Surplus gas from an anaerobic chamber bubbles out through a water tank on the chamber's end wall. The head closes the top of that tank, leads the gas into it and holds the dip tube.

Datum is the tank tube's axis and upper end. The tube is acrylic, 50 mm outside, 44 mm inside and 380 mm long. The acrylic wall is 30 mm from the axis, and gas comes through it by a 7 mm hole, 17 mm above the datum. The dip tube, 10 mm outside, 7 mm inside and 380 mm long, hangs on the axis and must end 10 mm above the tank tube's lower end.

Users fill the tank from above, through a 10 mm hole in a cover, 45 mm from the wall; the cover's side is at 64 mm. Above the water the tank must stay at room pressure. Gas is moist, at about 0.5 kPa. Make 100 a year.

Gas arrives sideways and has to leave downward, so the head is a block with two drillings that meet. It is acrylic, 60 x 60 x 25 mm, cemented to the wall, the tank tube and the dip tube. It ends 4 mm short of the cover.

A socket in the underside, 10.1 mm wide and 10 mm deep, holds the dip tube with 0.05 mm a side for cement. Its depth also sets the tube's end: 380 - 10 = 370 mm down, 10 mm above the floor. A 7 mm bore goes on up to 20 mm, where a 6 mm drilling from the wall side meets it at 17 mm.

A 10 mm hole runs right through, 15 mm from the axis on the side away from the wall, under the hole in the cover. It serves for filling and is also the vent. Without it, pressure would build up over the water and add to the 0.5 kPa.

CAD program (CadQuery, mm):

```python
"""Tank head. Leads gas from the wall (at -y) down the dip tube; the filler hole is also the vent."""

import cadquery as cq

TANK_W = 60
HEAD_T = 25
DIP_D = 10
DIP_BORE = 7
DIP_IN = 10
DIP_HOLE = 20
FILLER = (0, 15)
FILLER_D = 10

head = (
    cq.Workplane("XY")
    .box(TANK_W, TANK_W, HEAD_T, centered=(True, True, False))
    .faces("<Z")
    .workplane(origin=(0, 0, 0))
    .hole(DIP_D + 0.1, DIP_IN)
    .faces("<Z")
    .workplane(origin=(0, 0, 0))
    .hole(DIP_BORE, DIP_HOLE)
    .faces("<Y")
    .workplane(origin=(0, -TANK_W / 2, DIP_IN + DIP_BORE))
    .hole(DIP_BORE - 1, TANK_W / 2)
    .faces(">Z")
    .workplane(origin=(0, 0, HEAD_T))
    .center(*FILLER)
    .hole(FILLER_D)
)

result = head
```
